Inside a UAV's lift boom, formers stand at both ends of each battery, hold the belly shell and stop the batteries sliding; the outer two in each boom are also glued to the top shell and hold it. There are eight per aircraft, so 800 a year, and one shape should serve every station.

Datum is the outside of the belly, on the centre line. The boom's beam is a channel, open downwards: 60 wide, 23 deep, 1.5 thick, top at z 28, outer corner radius 5.5. The shells are 1 mm thick. The outside is flat for 35 each side at z 0, 41 half-width at z 27, and flat on top at z 40 where the boom is lowest.

Each 620 g battery is 53 wide and 23 high and lies under the beam's web. Its plug, up to 16 × 16 mm, must pass the former. Two 5 mm leads and up to two signal wires run on top of the beam. At 10 g a battery pushes with 61 N. One M3 screw from below holds the shell at each former, with 30 N on it.

The former has to fit round both faces of a folded channel and also take a screw from below. That suits a printed block better than a flat plate, so I print it in ASA, lying flat and without supports.

It is 8 mm thick. The belly screw needs a melted-in insert in a 4 mm hole, and 8 mm leaves 2 mm of plastic on each side. The outline follows the inside of the lowest boom section, so the same piece also fits where the top shell is higher; there it simply doesn't reach the roof.

The channel's shape is cut out with 0.15 mm of play for glue. Two 20 × 19 mm windows pass a battery plug on either side. The 10 mm web between them carries the insert and gives the battery's end something to push on. A 44 mm wide slot above the beam leaves 8 mm of height for the leads.

CAD program (build123d, mm):

```python
"""Boom former, drawn lying flat: y is the height above the belly's outside (the brief's z), and z runs along the boom from the middle of the thickness."""

import math
from build123d import *

BOND = 0.1
BOOM_WALL = 1
BOOM_END = 470
BOOM = [(y, top, crease, 41, shoulder, 27, 35, 0) for y, top, crease, shoulder in
        ((-470, 40, 28, 32), (-290, 40, 28, 32), (-215, 48, 26, 37), (-130, 63, 24, 49), (-70, 66, 24, 52), (30, 66, 24, 52), (85, 52, 26, 40), (140, 43, 27, 34), (290, 40, 28, 32), (470, 40, 28, 32))]
BEAM = dict(half=585, width=60, depth=23, top=28, t=1.5, r=4)
FORMER_T = 8


def between(rows, at):
    """The row at this station, on smooth curves through the rows that never overshoot them."""
    k = max(0, min(sum(r[0] <= at for r in rows) - 1, len(rows) - 2))
    step = rows[k + 1][0] - rows[k][0]
    t = min(max((at - rows[k][0]) / step, 0), 1)
    past = at - rows[k][0] - t * step

    def slope(j, i):
        near = [(rows[m + 1][i] - rows[m][i]) / (rows[m + 1][0] - rows[m][0]) for m in (j - 1, j) if 0 <= m < len(rows) - 1]
        return 2 * near[0] * near[-1] / (near[0] + near[-1]) if near[0] * near[-1] > 0 else 0

    return [(1 + 2 * t) * (1 - t) ** 2 * rows[k][i] + t * (1 - t) ** 2 * step * slope(k, i) + t * t * (3 - 2 * t) * rows[k + 1][i]
            + t * t * (t - 1) * step * slope(k + 1, i) + past * slope(k + (past > 0), i) for i in range(1, len(rows[0]))]


def flank(rows, y, inset, upper):
    """Half a faceted section: the control points of flat, crease, facet and shoulder, and last the chine."""
    def corners(at):
        top, crease, half, shoulder, chine, belly, bottom = between(rows, at)
        knee = shoulder if upper else chine - 0.12 * (chine - bottom)
        level, flat = (top, crease) if upper else (bottom, belly)
        return [Vector(0, level), Vector(flat, level), Vector(half - 0.07 * abs(knee - chine), knee), Vector(half, chine)]

    c, ahead, behind = corners(y), corners(y - 1), corners(y + 1)
    ways = [(b - a).normalized() for a, b in zip(c, c[1:])]
    inward = [Vector(w.Y, -w.X) * (1 if upper else -1) for w in ways]
    shift = [n * inset * math.hypot(1, n.dot(behind[k] + behind[k + 1] - ahead[k] - ahead[k + 1]) / 4) for k, n in enumerate(inward)]
    meet = lambda k: c[k] + shift[k - 1] + ways[k - 1] * ((shift[k] - shift[k - 1]).dot(inward[k]) / ways[k - 1].dot(inward[k]))
    run = (c[2] - c[1]).length
    first, second = (0.05 * run, 0.2 * run) if upper else (min(0.24 * run, 0.45 * c[1].X), 0.1 * run)
    rim = c[3] + shift[2] - ways[2] * (shift[2].Y / ways[2].Y)
    return [c[0] + shift[0], c[1] - ways[0] * first + shift[0], meet(1), c[1] + ways[1] * first + shift[1], c[2] - ways[1] * second + shift[1], meet(2), rim - (c[3] - c[2]) * 0.2, rim]


def arch(rows, y, inset, upper, to_chine=False):
    """The upper or lower half of a section, from shoulder to shoulder or on to the chines."""
    r, l = ([Vector(side * p.X, y, p.Y) for p in flank(rows, y, inset, upper)] for side in (1, -1))
    edges = [Edge.make_bezier(l[6], l[5], l[4]), Edge.make_line(l[4], l[3]), Edge.make_bezier(l[3], l[2], l[1]), Edge.make_line(l[1], r[1]),
             Edge.make_bezier(r[1], r[2], r[3]), Edge.make_line(r[3], r[4]), Edge.make_bezier(r[4], r[5], r[6])]
    return [Edge.make_line(l[7], l[6]), *edges, Edge.make_line(r[6], r[7])] if to_chine else edges


def section(rows, y, inset=0):
    """A whole section, this far under the skin."""
    upper, lower = arch(rows, y, inset, True), arch(rows, y, inset, False)
    return Face(Wire([*upper, Edge.make_line(upper[-1] @ 1, lower[-1] @ 1), *lower, Edge.make_line(lower[0] @ 0, upper[0] @ 0)]))


ACROSS = Plane.XZ.location  # a flat piece stood up as a frame


def rod(start, end, d):
    way = Vector(end) - Vector(start)
    return Solid.make_cylinder(d / 2, way.length, Plane(origin=start, z_dir=way))


def channel_section(sizes, grow=0):
    half, t, r, top = sizes["width"] / 2, sizes["t"], sizes["r"], sizes["top"]
    with BuildSketch() as channel:
        with Locations((0, top + grow)):
            RectangleRounded(2 * (half + grow), 160, r + t + grow, align=(Align.CENTER, Align.MAX))
        with Locations((0, top - t - grow)):
            RectangleRounded(2 * (half - t - grow), 170, r - grow, align=(Align.CENTER, Align.MAX), mode=Mode.SUBTRACT)
        split(bisect_by=Plane.XZ.offset(sizes["depth"] + grow - top), keep=Keep.BOTTOM)
    return channel.face()


with BuildPart() as former:
    with BuildSketch():
        add(ACROSS.inverse() * Pos(0, -BOOM_END, 0) * section(BOOM, BOOM_END, BOOM_WALL + BOND))
        add(channel_section(BEAM, 0.15), mode=Mode.SUBTRACT)
        with Locations((-15, 13.5), (15, 13.5)):
            RectangleRounded(20, 19, 3, mode=Mode.SUBTRACT)  # a battery's plug passes
        with Locations((0, BEAM["top"] + 3)):
            SlotOverall(44, 10, mode=Mode.SUBTRACT)
    extrude(amount=FORMER_T / 2, both=True)
    add(rod((0, 0, 0), (0, 8, 0), 4), mode=Mode.SUBTRACT)

result = former.part
```
